- Trim for the inside of a litter drum's right end, beside the entrance, where the owner sees it.
- Datum: drum axis; y to the rear, z up, x to the right.
- It lies on an end panel whose flat face is at x = 200. Toward the entrance, 32° above the horizontal, the panel ends 182.5 mm from the axis.
- The panel has three pilot holes of 2.3 mm, 10.5 mm deep, for 2.9 x 9.5 mm screws, at (y, z) = (−120, 37), (−44, 88), (−88, 150).
- Ridges for the litter pan stand on the panel from radius 202.3 outward.
- A flap's 4.4 mm shaft turns at (−63, 160); its blade swings on the rear side.
- A 13 mm light beam on the axis must stay free.
- A cat may lean on it with 80 N.
- Litter dust, urine, hosing. 40,000 a year.

The panel backs this piece all over, so the 80 N goes straight through it and a flat plate of 2 mm is enough. PP withstands urine and washing, and injection moulding gives the outline, holes and seams in one shot.

The outer edge follows a radius of 201 mm, 1.3 mm inside the pan's ridges. At 202 mm the gap of 0.3 mm would be too small: two PP mouldings can differ by 0.4%, which is 0.7 mm over the 180 mm from the lowest round hole to the edge's lower end, and the play in the screw holes gives back only 0.2 mm. The plate could then ride up on the ridges. At 201 mm the edge keeps 0.4 mm free even if that play goes the wrong way. Toward the entrance it stops at 181.5 mm, 1 mm short of the panel's own edge. The rear edge is an arc that passes in front of the flap's shaft, then a straight line that stays about 31 mm from the axis and leaves the beam free.

Three 3.3 mm holes and, near the lower end, an upright slot of 3.3 x 5 mm clear the screws, which still bite 7.5 mm into the panel. The seams on the visible face are 1.8 mm wide and 0.8 mm deep, so 1.2 mm of wall remains under them. The back is plain, but it is held flat on the panel only round the screws. With the upper three alone, a strip about 155 mm long and 140 mm wide would be free below them, and a pull of 1 N would lift its tip by about 10 mm (E = 1,300 MPa), so litter and urine would get behind it. A fourth screw at (y, z) = (−135, −95), 45 mm from the tip, holds it down. Its slot lets it sit 1 mm higher or lower, since the two mouldings can differ by 1 mm over the 250 mm to the top screw. The end panel's designer is asked for a fourth pilot hole there, 2.3 mm wide and 10.5 mm deep like the other three. At the edges, up to 80 mm from the lines between the screws, 1 N still lifts the plate by about 1.5 mm, so a little wet can creep behind.

The model, in CadQuery:

```python
"""Right cheek. Here x is the product's y (to the rear), y its z (up), and z its x (to the right), from the drum's middle on its axis."""

import math
import cadquery as cq

MOUTH_UP = 32  # the mouth's axis above the horizontal, at rest
MOUTH_PLANE = 190
SMALL_CLEAR = 3.3
MOUTH_AT = 270 - MOUTH_UP
LIP_DEEP = 7
PANEL_X = 200
PAN_R = 208
CHEEK, CHEEK_SCREWS = 2, ((-120, 37), (-44, 88), (-88, 150))
CHEEK_FOOT, CHEEK_SLOT = (-135, -95), 5  # the fourth screw, which holds the lower end, and the length of its upright slot
CHEEK_EDGE = ((-90, 172), (-40, 104), (-12, 36))
CHEEK_SEAMS = (((-146, 105), (-54, 22)), ((-22, 55), (-150, -97)), ((-118, 64), (-136, 25), (-125, -24)))


def polar(radius, degrees, about=(0, 0)):
    return about[0] + radius * math.cos(math.radians(degrees)), about[1] + radius * math.sin(math.radians(degrees))


def spot(radius, angle):
    """The product's (y, z) from the drum's axis; the angle runs from the bottom toward the rear."""
    return polar(radius, angle - 90)


def toward(a, b, length):
    return tuple(p + (q - p) * length / math.dist(a, b) for p, q in zip(a, b))


def bearing(a, b):
    return math.degrees(math.atan2(b[1] - a[1], b[0] - a[0]))


def stroke(leg, width, deep):
    """A flat band of even width, with round ends, along a line (two points) or an arc (three); it outlines a seam."""
    wall = cq.Workplane("XY")
    if len(leg) == 2:
        length = math.dist(*leg)
        wall = wall.pushPoints([toward(*leg, length / 2)]).slot2D(length + width, width, bearing(*leg))
    else:
        middle = cq.Edge.makeThreePointArc(*(cq.Vector(*p) for p in leg)).arcCenter().toTuple()[:2]
        outer = [toward(p, middle, -width / 2) for p in leg]
        inner = [toward(p, middle, width / 2) for p in leg]
        wall = (
            wall.moveTo(*outer[0])
            .threePointArc(outer[1], outer[2])
            .tangentArcPoint(inner[2], relative=False)
            .threePointArc(inner[1], inner[0])
            .tangentArcPoint(outer[0], relative=False)
            .close()
        )
    return wall.extrude(deep)


def panel_outline(radius, chord, thick):
    beyond = (
        cq.Workplane("XY")
        .box(100, 2 * radius, thick, centered=(False, True, False))
        .rotate((0, 0, 0), (0, 0, 1), MOUTH_AT - 90)
        .translate((*spot(chord, MOUTH_AT), 0))
    )
    return cq.Workplane("XY").circle(radius).extrude(thick).cut(beyond)


PANEL_CHORD = MOUTH_PLANE - LIP_DEEP - 0.5


def make_right_cheek():
    face = PANEL_X - CHEEK
    cheek = (
        cq.Workplane("XY")
        .moveTo(*CHEEK_EDGE[0])
        .threePointArc(CHEEK_EDGE[1], CHEEK_EDGE[2])
        .lineTo(-170, -172)
        .lineTo(-260, 0)
        .lineTo(-150, 230)
        .close()
        .extrude(CHEEK)
        .intersect(panel_outline(PAN_R - 7, PANEL_CHORD - 1, CHEEK))  # 1.3 inside the pan's ridges
        .pushPoints([CHEEK_FOOT])
        .slot2D(CHEEK_SLOT, SMALL_CLEAR, 90)
        .cutBlind(CHEEK)
    )
    for leg in CHEEK_SEAMS:
        cheek = cheek.cut(stroke(leg, 1.8, 0.8))
    cheek = cheek.pushPoints(CHEEK_SCREWS).circle(SMALL_CLEAR / 2).cutBlind(CHEEK)
    return cheek.translate((0, 0, face))


result = make_right_cheek()
```
